On the side of a spindle motor, a box must shelter the 400 V, 95 A connection from coolant jets, and it may reach 114 mm out from its seat, lid included. Measured from the seat's middle, the motor has M5 threads 64 mm each way along and 17 mm each way across, and a 30 mm lead opening 50 mm toward the rear, while sheet covers begin 31.5 mm each side and rise 5.5 mm above the seat, their screw heads 9.2 mm. The seat is 162 mm long, and between it and the box lies a gasket, squeezed to 1.6 mm on steel washers round the four screws, which also bond the motor to the box's earth. Inside go a terminal board on two M5 screws 88 mm apart, an M6 earth screw and a small terminal strip on two M2.5 screws, the front takes two PG29 fittings (37 mm thread, 42 mm across flats), and 1,000 boxes are needed a year.

The seat is narrow but the wiring needs width, so the box has a neck. It measures 156 x 58 mm, goes down between the covers with 2.3 mm each side, and is 10 mm high. Above the screw heads it flares to 161 mm square.

Gravity die casting in A356 gives this shape with bosses and posts in one piece, with 2° of draft. The walls are 4.7 to 5.4 mm thick and the floor 6 mm.

Four bosses, their tops 32 mm above the foot of the neck, carry the terminals, so the lugs lie near the height of the cable entries at 45 mm and the stiff cores run almost straight. The front wall is thickened to about 17 mm for the two PG29 threads, 54 mm apart so that their hexagons clear each other. Corner posts have M5 threads for a lid, and end in stops 1.6 mm above the rim that limit how far a gasket is squeezed.

CAD program (FreeCAD, mm):

```python
"""Terminal box. The foot of its neck lies at z = 0, 1.6 mm above the motor's seat; z points away from the motor and x to the front. Four stops reach through the lid's gasket to the lid."""

import math
import FreeCAD as App
import Part
from FreeCAD import Vector

PITCH = {2.5: 0.45, 3: 0.5, 4: 0.7, 5: 0.8, 6: 1, 10: 1.5, 16: 2}
CLEARANCE = {3: 3.4, 4: 4.5, 5: 5.5, 6: 6.6, 10: 11}
DRILL_POINT = 140
DIE_STOCK, DIE_DRAFT = 1.5, 2  # gravity die castings
LEAD_HOLE_D = 30
GASKET_GAP = 1.6
LID_STOP_D = 9
NECK_L, NECK_W, NECK_H, NECK_R = 156, 58, 10, 8
BOX_LOW, BOX_LOW_Z, BOX_LOW_R = 161, 19, 13
BOX_TOP, BOX_TOP_R, BOX_RIM, BOX_RIM_R, BOX_RIM_T, BOX_H = 165, 9, 171, 11, 4, 72
LID_Z = BOX_H + GASKET_GAP
BOX_WALL, BOX_FLOOR, BOX_FILLET = 4.5, 6, 2
BOX_SCREWS = [(x, y) for x in (-64, 64) for y in (-17, 17)]
LEAD_HOLE_X = -50
ENTRY_FACE, ENTRY_W, ENTRY_Z, ENTRY_Y = 94, 110, 45, 27
GLAND_THREAD = 37
LID_SCREW_AT = 74
LID_BOSS_R = 8
LID_THREAD_L = 12.5
BOSS_Z, BOSS_D = 32, 15  # seats of the terminals
STUD_X = 2
STUD_SCREW_Y = 44
EARTH_AT, TERMINAL_AT = (-30, -62), (-30, 57)
TERMINAL_PITCH = 8


def tan(angle):
    return math.tan(math.radians(angle))


def square_of(half):
    return [(half, half), (-half, half), (-half, -half), (half, -half)]


def point_of(d):
    return d / 2 / tan(DRILL_POINT / 2)


def drilled(d, depth):
    """A blind hole, down from z = 0."""
    half = Part.makePolygon([Vector(0, 0, 0), Vector(d / 2, 0, 0), Vector(d / 2, 0, -depth), Vector(0, 0, -depth - point_of(d)), Vector(0, 0, 0)])
    return Part.Face(half).revolve(Vector(0, 0, 0), Vector(0, 0, 1), 360)


def tapped(d, depth):
    """A blind thread, down from z = 0; its core hole runs two pitches deeper."""
    thread = Part.makeCylinder(d / 2, depth, Vector(0, 0, -depth))
    return thread.fuse(drilled(d - PITCH[d], depth + 2 * PITCH[d]))


def rounded_rectangle(z, length, width, radius):
    """A wire around the z axis."""
    arcs = []
    for i, (x, y) in enumerate(square_of(1)):
        centre = Vector(x * (length / 2 - radius), y * (width / 2 - radius), z)
        angles = [math.radians(90 * i + turn) for turn in (0, 45, 90)]
        arcs.append([centre + Vector(radius * math.cos(a), radius * math.sin(a), 0) for a in angles])
    edges = []
    for arc, following in zip(arcs, arcs[1:] + arcs[:1]):
        edges.append(Part.Arc(*arc).toShape())
        edges.append(Part.LineSegment(arc[2], following[0]).toShape())
    return Part.Wire(edges)


def stacked(levels):
    """A body through rounded rectangles: (z, length, width, corner radius)."""
    return Part.makeLoft([rounded_rectangle(*level) for level in levels], True, True)


BOARD_BOSSES = [(STUD_X, way * STUD_SCREW_Y) for way in (1, -1)]
BOSSES = [*BOARD_BOSSES, EARTH_AT, TERMINAL_AT]
TERMINAL_SCREWS = [(TERMINAL_AT[0], TERMINAL_AT[1] + way * TERMINAL_PITCH / 2) for way in (1, -1)]
BOSS_THREADS = [(5, 11.5, BOARD_BOSSES), (6, 9.5, [EARTH_AT]), (2.5, 5, TERMINAL_SCREWS)]  # thread, its depth, places


def box_casting():
    """Parted at its rim."""
    lean, top, wall = tan(DIE_DRAFT), LID_Z + DIE_STOCK, 2 * BOX_WALL
    flare, rim = 2 * lean * (NECK_H + DIE_STOCK), BOX_H - BOX_RIM_T

    room = stacked([(BOX_FLOOR, NECK_L - wall, NECK_W - wall, NECK_R - 3), (NECK_H + BOX_WALL, NECK_L - wall + flare, NECK_W - wall + flare, NECK_R - 3),
                    (BOX_LOW_Z + BOX_WALL, BOX_LOW - wall, BOX_LOW - wall, BOX_LOW_R - BOX_WALL), (top, BOX_TOP - wall, BOX_TOP - wall, BOX_TOP_R - 3)])
    room = room.makeFillet(BOX_FILLET, [e for e in room.Edges if e.CenterOfMass.z < BOX_FLOOR + 0.1])
    # corner posts for the lid's screws
    side, inset = 2 * LID_BOSS_R + 14, lean * (top - NECK_H)
    post = stacked([(NECK_H, side, side, LID_BOSS_R + 2), (top, side - 2 * inset, side - 2 * inset, LID_BOSS_R + 2 - inset)])
    room = room.cut([post.translated(Vector(x, y, 0)) for x, y in square_of(LID_SCREW_AT + 5)])
    boss_h = BOSS_Z + DIE_STOCK - NECK_H
    boss_r = BOSS_D / 2 + 1
    room = room.cut([Part.makeCone(boss_r, boss_r - boss_h * tan(3), boss_h, Vector(x, y, NECK_H)) for x, y in BOSSES])

    body = stacked([(-DIE_STOCK, NECK_L, NECK_W, NECK_R), (NECK_H, NECK_L + flare, NECK_W + flare, NECK_R), (BOX_LOW_Z, BOX_LOW, BOX_LOW, BOX_LOW_R), (rim, BOX_TOP, BOX_TOP, BOX_TOP_R)])
    inset = lean * (top - rim)
    collar = stacked([(rim, BOX_RIM - 2 * inset, BOX_RIM - 2 * inset, BOX_RIM_R - inset), (top, BOX_RIM, BOX_RIM, BOX_RIM_R)])
    face = ENTRY_FACE + DIE_STOCK + lean * (top - BOX_LOW_Z)  # pad for the cable entries
    sections = []
    for z in (BOX_LOW_Z + 1, top):
        inset = lean * (top - z)
        back, front, half = BOX_LOW / 2 - BOX_WALL + inset, face - inset, ENTRY_W / 2 - inset
        corners = [Vector(back, -half, z), Vector(front, -half, z), Vector(front, half, z), Vector(back, half, z)]
        sections.append(Part.makePolygon(corners + corners[:1]))
    pad = Part.makeLoft(sections, True, True)
    return body.multiFuse([collar, pad]).removeSplitter().cut(room)


# machined at the foot, the rim and the entries
box = box_casting().common(Part.makeBox(ENTRY_FACE + 100, 200, BOX_H, Vector(-100, -100, 0)))

box = box.fuse([Part.makeCylinder(LID_STOP_D / 2, GASKET_GAP, Vector(x, y, BOX_H)) for x, y in square_of(LID_SCREW_AT)])
box = box.cut([tapped(5, LID_THREAD_L).translated(Vector(x, y, LID_Z)) for x, y in square_of(LID_SCREW_AT)])
box = box.cut([Part.makeCylinder(8, 5, Vector(x, y, BOSS_Z)) for x, y in BOSSES])
for d, depth, places in BOSS_THREADS:
    box = box.cut([tapped(d, depth).translated(Vector(x, y, BOSS_Z)) for x, y in places])

holes = [Part.makeCylinder(CLEARANCE[5] / 2, BOX_FLOOR + 2, Vector(x, y, -1)) for x, y in BOX_SCREWS]
holes.append(Part.makeCylinder(LEAD_HOLE_D / 2, BOX_FLOOR + 2, Vector(LEAD_HOLE_X, 0, -1)))
for way in (1, -1):
    holes.append(Part.makeCylinder(GLAND_THREAD / 2, ENTRY_FACE - BOX_LOW / 2 + BOX_WALL + 1, Vector(ENTRY_FACE, way * ENTRY_Y, ENTRY_Z), Vector(-1, 0, 0)))
box = box.cut(holes)

result = box.removeSplitter()
Part.show(result)
```
